- One of two lugs that hold a 20 mm pivot pin on the drive frame of a pallet truck. A lift rocker, 25 mm thick with an end radius of 23 mm, swings between them; the lugs stand 32 mm apart.
- Datum: the pin's centre.
- A welded steel shelf lies overhead, its underside 82.5 mm up, and runs more than 100 mm toward the forks.
- A vertical steel wall stands 37 mm toward the nose, from 28.5 to 82.5 mm up. Below it is open space.
- A caster swivels underneath: stay within 45 mm below the pin.
- Load per pin, shared by two lugs: about 10 kN, and 20 kN when the fork rollers climb a step. It acts mainly upward, partly toward the forks.
- Both lugs' holes must line up in the finished frame.
- 1,200 a year.

The load pushes up, so the lug should stand against the shelf and press into it rather than hang from a seam. I make it a flat plate of S355, laser-cut and welded along two edges: 85 mm under the shelf and 54 mm against the wall, which takes the pull toward the forks.

Twelve millimetres is ample at the pin: half of 20 kN on 20 × 12 mm is 42 MPa. The outline ends 24 mm below the centre, which leaves 14 mm of plate under the hole and stays clear of the caster. From there the free edge slopes outward, from 29 mm beside the pin to 48 mm at the shelf, to lengthen the upper weld. Its lower corner is rounded to 20 mm.

Welding pulls the plates about, so the 20 mm hole is reamed afterwards, through both lugs in one pass. A 0.5 mm chamfer at each face leads the pin in.

CAD program (CadQuery, mm):

```python
"""Rocker lug, lying flat: x runs from the pin's centre toward the forks, y is up, z goes through the plate."""

import cadquery as cq

LEAD_IN = 0.5
PLATE = 12
SHELF_Z = 244
BULKHEAD_Y = -262
FORK_TOP = 205
STROKE = 115
PIN_D = 20
SHAFT_AT = (-50, FORK_TOP + 14)
ROCKER_RUN = 175
ROCKER_AT = (SHAFT_AT[0] - ROCKER_RUN, SHAFT_AT[1] - STROKE / 2)


wall, top = BULKHEAD_Y - ROCKER_AT[0], SHELF_Z - ROCKER_AT[1]
lug = (
    cq.Workplane("XY")
    .polyline([(wall, -18), (wall + 8, -24), (24, -24), (48, top), (wall, top)])
    .close()
    .extrude(PLATE)
    .edges("|Z")
    .edges(cq.selectors.NearestToPointSelector((24, -24, PLATE / 2)))
    .fillet(20)
)

# Reamed hole through the plate, with a lead-in at each face.
lug = (
    lug.faces(">Z")
    .workplane(origin=(0, 0, 0))
    .hole(PIN_D)
    .edges("%CIRCLE")
    .edges(cq.selectors.RadiusNthSelector(0))
    .chamfer(LEAD_IN)
)

result = lug
```
